Design the middle shaft of a two-stage step-up gearbox for a sprayer's fan. All positions run along the shaft from the gearbox's mounting face.

- **Driven by:** a 55-tooth spur wheel of module 2.5, 100 mm away. Its teeth lie from 64 to 94 mm, and their ends toward the mounting face are pointed like roofs of 45 degrees, about 3.4 mm deep. For neutral it slides 36 mm farther from the mounting face and must come clear. It is slid back into mesh at a standstill, against an idle fan.
- **Drives:** through a separate 64-tooth wheel with a 30 mm bore and an 8 mm keyway, standing from 30 to 58 mm.
- **Bearings:** 25 mm bore. One, 17 mm wide, ends at 26 mm; the other, 15 mm wide, starts at 148 mm.

Full torque is 145 N m at 1,188 rpm, with peaks of 182 N m when a clutch slips. It runs in oil, for 1,500 hours. Sixty a year.

A centre distance of 100 mm leaves 25 teeth for the pinion. It carries 145 N m / 31.25 mm = 4.6 kN, about 220 MPa at the tooth root over 25 mm of full tooth. That calls for hardened teeth, so the shaft is 16MnCr5: turned, hobbed, case-hardened, and ground on its seats. The pinion is cut on the shaft, which spares a key and a fit at the higher force.

The teeth run from 62 to 96 mm, so the sliding wheel clears them by 4 mm in neutral. Their ends on that side are pointed like roofs, down to a 0.2 mm ridge. They help to turn the idle fan aside as the wheel enters.

The other wheel sits on 30.05 mm, a firm press, against a 40 mm collar at 58 mm. The 0.05 mm of grip presses with about 165 MPa. Over 2,440 mm² and at a friction of 0.1, that holds 600 N m at the 15 mm radius, so the press takes the torque. A 25 mm long key backs it up. If the press slipped, the key's flank would bear about 190 MPa, high for a key and to be tested. Shoulders at 26 and 148 mm locate the bearings.

The model, in CadQuery:

```python
"""Layshaft."""

import math
import cadquery as cq

MODULE, BACKLASH, TEETH = 2.5, 0.15, {"input": 55, "lay pinion": 25, "lay wheel": 64, "output": 20}
SHAFT_GRIP = 0.01
LAY_PINION_ZS = (62, 96)
TOOTH_RIDGE = 0.2  # the tooth ends that slide into mesh are pointed like roofs, and turn the idle fan until they enter
KEY_8 = (8, 7, 4, 3.3)
LAY_STEPS = ((25 + SHAFT_GRIP, 9, 26), (30.05, 26, 58), (40, 58, 62), (MODULE * (TEETH["lay pinion"] + 2), *LAY_PINION_ZS), (32, 96, 148), (25 + SHAFT_GRIP, 148, 163))
LAY_KEYS = ((KEY_8, 30, 42, 25),)
X = cq.Vector(1, 0, 0)
Z = cq.Vector(0, 0, 1)


def sin(degrees):
    return math.sin(math.radians(degrees))


def cos(degrees):
    return math.cos(math.radians(degrees))


def tan(degrees):
    return math.tan(math.radians(degrees))


def polar(radius, degrees):
    return radius * cos(degrees), radius * sin(degrees)


def stepped(steps, edge=0.5):
    """The outside of a stepped shaft as (radius, z), with every outer corner broken."""
    line = []
    for k, (d, start, end) in enumerate(steps):
        before, after = (steps[j][0] if 0 <= j < len(steps) else 0 for j in (k - 1, k + 1))
        a, b = min(edge, (d - before) / 2), min(edge, (d - after) / 2)
        line += [(d / 2 - a, start), (d / 2, start + a)] if a > 0.1 else [(d / 2, start)]
        line += [(d / 2, end - b), (d / 2 - b, end)] if b > 0.1 else [(d / 2, end)]
    return [p for k, p in enumerate(line) if not k or math.dist(p, line[k - 1]) > 1e-6]


def shaft(steps, keys=()):
    """A stepped shaft with its keyways toward +x."""
    outline = [(0, steps[0][1]), *stepped(steps), (0, steps[-1][2])]
    body = cq.Workplane("XZ").polyline(outline).close().revolve(360, (0, 0, 0), (0, 1, 0))
    for key, d, middle, length in keys:
        seat = cq.Plane(origin=(d / 2 - key[2], 0, middle), xDir=Z, normal=X)
        body = body.cut(cq.Workplane(seat).slot2D(length, key[0]).extrude(2 * key[2]))
    return body


def tooth_gaps(teeth, start, end):
    """The gaps between involute teeth of 20 degrees, the first tooth on +x."""
    pitch = MODULE * teeth / 2
    base, root, tip = pitch * cos(20), pitch - 1.25 * MODULE, pitch + MODULE
    unroll = lambda r: math.degrees(math.sqrt(max(r * r / base ** 2 - 1, 0)) - math.acos(min(base / r, 1)))
    half = lambda r: 90 / teeth - math.degrees(BACKLASH / 2 / pitch) + unroll(pitch) - unroll(r)
    foot = max(base, root)
    gaps = (
        cq.Workplane("XY", origin=(0, 0, start))
        .circle(MODULE * (teeth + 4) / 2)
        .moveTo(*polar(root, -half(foot)))
    )
    for k in range(teeth):
        middle = 360 * k / teeth
        if base > root:
            gaps = gaps.lineTo(*polar(base, middle - half(base)))
        gaps = (
            gaps.threePointArc(polar(pitch, middle - half(pitch)), polar(tip, middle - half(tip)))
            .threePointArc(polar(tip, middle), polar(tip, middle + half(tip)))
            .threePointArc(polar(pitch, middle + half(pitch)), polar(foot, middle + half(foot)))
        )
        if base > root:
            gaps = gaps.lineTo(*polar(root, middle + half(base)))
        gaps = gaps.threePointArc(
            polar(root, middle + 180 / teeth), polar(root, middle + 360 / teeth - half(foot))
        )
    return gaps.close().extrude(end - start)


def roof_depth(teeth, r):
    """How deep two roofs of 45 degrees would meet in the gap between their teeth, at this radius."""
    return r * sin(180 / teeth) - TOOTH_RIDGE / 2


def roof_rs(teeth):
    """The roofs reach from the working depth to beyond the tips."""
    return MODULE * (teeth / 2 - 1), MODULE * (teeth / 2 + 3)


def tooth_roofs(teeth, end, way):
    """The notches that point the teeth at one end; way is the side of that end on which they lie."""
    half, (inner, outer) = 180 / teeth, roof_rs(teeth)
    apex, depth = TOOTH_RIDGE / 2 / sin(half), roof_depth(teeth, inner)
    width = (outer - apex) * tan(half)
    x, y = inner - depth * sin(half), depth * cos(half)  # where the round bottom of the notch meets its sides
    notch = (
        cq.Workplane(cq.Plane(origin=(0, 0, end), xDir=X, normal=Z * way))
        .moveTo(outer, -width)
        .lineTo(outer, width)
        .lineTo(x, y)
        .threePointArc((inner - depth, 0), (x, -y))
        .close()
        .extrude(depth - 0.3, taper=45)
        .val()
    )
    return cq.Workplane("XY").polarArray(0, half, 360, teeth).eachpoint(lambda place: notch.moved(place))


lay = (
    shaft(LAY_STEPS, LAY_KEYS)
    .cut(tooth_gaps(TEETH["lay pinion"], *LAY_PINION_ZS))
    .cut(tooth_roofs(TEETH["lay pinion"], LAY_PINION_ZS[1], -1))
)

result = lay
```
